There is an opening in the top of a robot's elbow, 26 mm along the arm and 30 mm across. It needs a removable lid that keeps out dust and a damp cloth; the fitter beds it in sealant.

Measure from the middle of the opening, x along the arm. The opening lies in a machined flat, 56 mm along x and 52 across. Four M3 threads, 10 mm deep, are at x = ±23, y = ±14. A lamp with a 16 mm rim is centred at x = -37.5 and must stay free. The lid sees no load beyond a hand leaning on it. Quantity: 400 a year.

A flat lid on a flat seat needs no forming, so it is laser-cut from 1.5 mm S235 sheet, tumbled and painted against the damp cloth. Steel of that thickness stays flat between screws 46 mm apart when a hand leans on it.

The middle is 36 x 48 mm. It overlaps the opening by 5 mm along the arm and 9 mm across, which gives the sealant a continuous band. The screws lie outside that rectangle, so two 8 mm wide strips carry them, running out to x = ±27. The lid thus stays on the machined flat and ends 2.5 mm short of the lamp's rim. The four holes are 3.4 mm, plain, for M3 screws with heads on top.

The part in build123d (millimetres):

```python
"""Elbow plate."""

from build123d import *

CLEAR = {3: 3.4, 4: 4.5, 5: 5.5, 6: 6.6, 10: 11}


def corners(x, y):
    return [(x, y), (-x, y), (-x, -y), (x, -y)]


ELBOW_PLATE_L, ELBOW_PLATE_W, ELBOW_PLATE_T = 36, 48, 1.5
ELBOW_PLATE_SPOTS = corners(ELBOW_PLATE_L / 2 + 5, 14)

with BuildPart() as plate:
    with BuildSketch():
        RectangleRounded(ELBOW_PLATE_L, ELBOW_PLATE_W, 2)
        with Locations(*[(0, v) for _, v in ELBOW_PLATE_SPOTS[1:3]]):
            SlotCenterToCenter(2 * ELBOW_PLATE_SPOTS[0][0], 8)
        with Locations(*ELBOW_PLATE_SPOTS):
            Circle(CLEAR[3] / 2, mode=Mode.SUBTRACT)
    extrude(amount=ELBOW_PLATE_T)

result = plate.part
```
